A reception robot holds its screen in both hands. The right upper arm is a fixed, visible limb that carries half the screen and hides its leads.

Datum: centre of the elbow's upper face; x inboard, y rearward, z up.

- Shoulder: a plane through (39, 25, 250), leaning outboard 6° toward the top. Three M6 screws come from inside the body, at 30 above, 30 below and 34 forward of that point. Leads enter by a 22 mm hole 8 forward of it.
- Elbow: a vertical socket, 56 mm bore, 20 mm deep, with a 5 mm cross pin from the rear, 8 mm below the face.
- A 12 x 5 mm plug must pass beside other leads up to 4 mm thick.
- When someone leans on the screen: 14 N m at the elbow.
- No access inside the arm.
- 200 a year.

A closed, hollow limb without a seam points to rotational moulding, whose tool is affordable at 200 a year. I use PA6 with a 3.5 mm wall, and paint it.

The lower end is a spigot 55.2 mm in diameter and 20 mm long. Moulding may vary by 1%, about 0.55 mm here, and the 0.4 mm glue gap all round takes that up. The pin hole is drilled in a jig and sets the arm's angle while the adhesive cures. At 14 N m the spigot's wall sees 14,000 / 6,900 mm³, about 2 MPa.

The limb swells from about 65 mm across at the elbow to 120 mm near the shoulder, where it is cut off by the leaning flat. Three 9 mm holes there take blind rivet nuts, because nobody can hold a nut inside. The leads run from the 22 mm shoulder hole through a 28 mm bore in the spigot's end. A groove 0.6 mm deep runs round the arm 16 mm from the shoulder.

CAD program (CadQuery, mm):

```python
"""Right upper arm."""

import math
import cadquery as cq

SHOULDER_X, SHOULDER_Z, SHOULDER_LEAN = 141, 1200, 6
ARM_WALL = 3.5
ARM_LEAN = 4
ARM_SEAM_X, ARM_SEAM_W, ARM_SEAM_DEPTH = 16, 2, 0.6  # the seam round the shoulder, from its face
ELBOW = cq.Vector(180, -25, 950)
ARM_ROWS = [(0, 0, 32, 33), (65, 1, 34, 36), (130, 0, 39, 42), (175, -7, 48, 51), (215, -15, 57, 59), (255, -21, 60, 62), (290, -25, 53, 54), (314, -28, 35, 34), (324, -29, 9, 9)]  # above the elbow: z, x, half width, half depth
SOCKET = (56, 20)
ARM_GLUE = 0.4  # the glue line takes up the mouldings' 1%
SPIGOT_BORE = 28
ARM_CABLE_D = 22
ARM_PIN = 5
ELBOW_PIN = (8, 10)
SHOULDER_SCREWS, SHOULDER_CABLE = ((0, 30), (0, -30), (-34, 0)), (-8, 0)  # y, z on the shoulder's face
RIVET_NUT_D = 9


def tan(degrees):
    return math.tan(math.radians(degrees))


def eased(rows, count):
    """Rows at even steps on a smooth curve through the given ones."""
    steps = [math.dist(a, b) for a, b in zip(rows, rows[1:])]
    rates = [[(v - u) / h for u, v in zip(a, b)] for a, b, h in zip(rows, rows[1:], steps)]
    slopes = [rates[0], *([(p * k + q * h) / (h + k) for p, q in zip(a, b)] for a, b, h, k in zip(rates, rates[1:], steps, steps[1:])), rates[-1]]
    out = []
    for i in range(count):
        s, k = i * sum(steps) / (count - 1), 0
        while k < len(steps) - 1 and s > steps[k]:
            s, k = s - steps[k], k + 1
        t, h = s / steps[k], steps[k]
        out.append([(1 + 2 * t) * (1 - t) ** 2 * a + t * (1 - t) ** 2 * h * p + t * t * (3 - 2 * t) * b + t * t * (t - 1) * h * q for a, b, p, q in zip(rows[k], rows[k + 1], slopes[k], slopes[k + 1])])
    return out


BEARINGS = [math.radians(15 * k) for k in range(3, 27)]


def oval(z, half_width, half_depth, x=0, y=0):
    """A level elliptical section as 24 points."""
    return [cq.Vector(x + half_width * math.sin(b), y + half_depth * math.cos(b), z) for b in BEARINGS]


def skin(sections, out=0.0):
    """The solid lofted through the level sections, grown by out along its normals."""
    rings = []
    for i, ring in enumerate(sections):
        below, above = sections[max(i - 1, 0)], sections[min(i + 1, len(sections) - 1)]
        points = [p + (above[k] - below[k]).cross(ring[(k + 1) % len(ring)] - ring[k - 1]).normalized() * out for k, p in enumerate(ring)]
        if i in (0, len(sections) - 1):  # the end faces are flat
            level = sum(p.z for p in points) / len(points)
            points = [cq.Vector(p.x, p.y, level) for p in points]
        rings.append(points)
    wires = [cq.Wire.assembleEdges([cq.Edge.makeSpline(ring, periodic=True, parameters=list(range(len(ring) + 1)))]) for ring in rings]
    return cq.Workplane(obj=cq.Solid.makeLoft(wires))


def spigot(socket, depth):
    """A spigot below z = 0 that slips into the socket, or the room inside it."""
    r, end = socket[0] / 2 - ARM_GLUE - depth, depth - socket[1]
    if depth:
        k = depth * math.sqrt(0.5)
        profile = (
            cq.Workplane("XZ")
            .moveTo(r, 0)
            .threePointArc((r + depth - k, k), (r + depth, depth))
            .lineTo(0, depth + 2)
            .lineTo(0, end)
            .lineTo(r, end)
            .close()
        )
    else:
        profile = cq.Workplane("XZ").polyline([(0, 1), (0, end), (r - 1, end), (r, end + 1), (r, 1)]).close()
    return profile.revolve(360, (0, 0, 0), (0, 1, 0))


# the shoulder's face, seen from the elbow: its normal points out of the face
LEAN = math.radians(SHOULDER_LEAN)
SHOULDER_ON_ARM = cq.Plane(
    origin=cq.Vector(SHOULDER_X, 0, SHOULDER_Z) - ELBOW,
    xDir=(0, 1, 0),
    normal=(math.cos(LEAN), 0, -math.sin(LEAN)),
)


def shoulder_slab(x, z):
    """A wide slab parallel to the shoulder's face, from x[0] to x[1] out of it."""
    return (
        cq.Workplane(SHOULDER_ON_ARM)
        .workplane(offset=x[0])
        .center(0, (z[0] + z[1]) / 2)
        .rect(1000, z[1] - z[0])
        .extrude(x[1] - x[0])
    )


def upper_arm_body(depth):
    sections = [oval(z, a, b, x, z * tan(ARM_LEAN)) for z, x, a, b in eased(ARM_ROWS, 26)]
    body = skin(sections, -depth)
    if depth:
        body = body.intersect(cq.Workplane("XY", origin=(0, 0, depth)).rect(1000, 1000).extrude(400 - depth))
    else:
        seam = shoulder_slab((ARM_SEAM_X, ARM_SEAM_X + ARM_SEAM_W), (-200, 150))
        body = body.cut(seam.cut(skin(sections, -ARM_SEAM_DEPTH)))
    return body.cut(shoulder_slab((-100, depth), (-130, 150))).union(spigot(SOCKET, depth))


def make_left_upper_arm():
    screws = cq.Workplane(SHOULDER_ON_ARM).pushPoints(SHOULDER_SCREWS).circle(RIVET_NUT_D / 2).extrude(6, both=True)
    cable = cq.Workplane(SHOULDER_ON_ARM).pushPoints([SHOULDER_CABLE]).circle(ARM_CABLE_D / 2).extrude(6, both=True)
    end = cq.Workplane("XY", origin=(0, 0, -SOCKET[1])).circle(SPIGOT_BORE / 2).extrude(5, both=True)
    pin = cq.Workplane("XZ", origin=(0, SOCKET[0] / 2, -ELBOW_PIN[0])).circle(ARM_PIN / 2).extrude(6, both=True)
    return (
        upper_arm_body(0)
        .cut(upper_arm_body(ARM_WALL))
        .cut(screws)
        .cut(cable)
        .cut(end)
        .cut(pin)
    )


result = make_left_upper_arm().mirror("YZ")
```
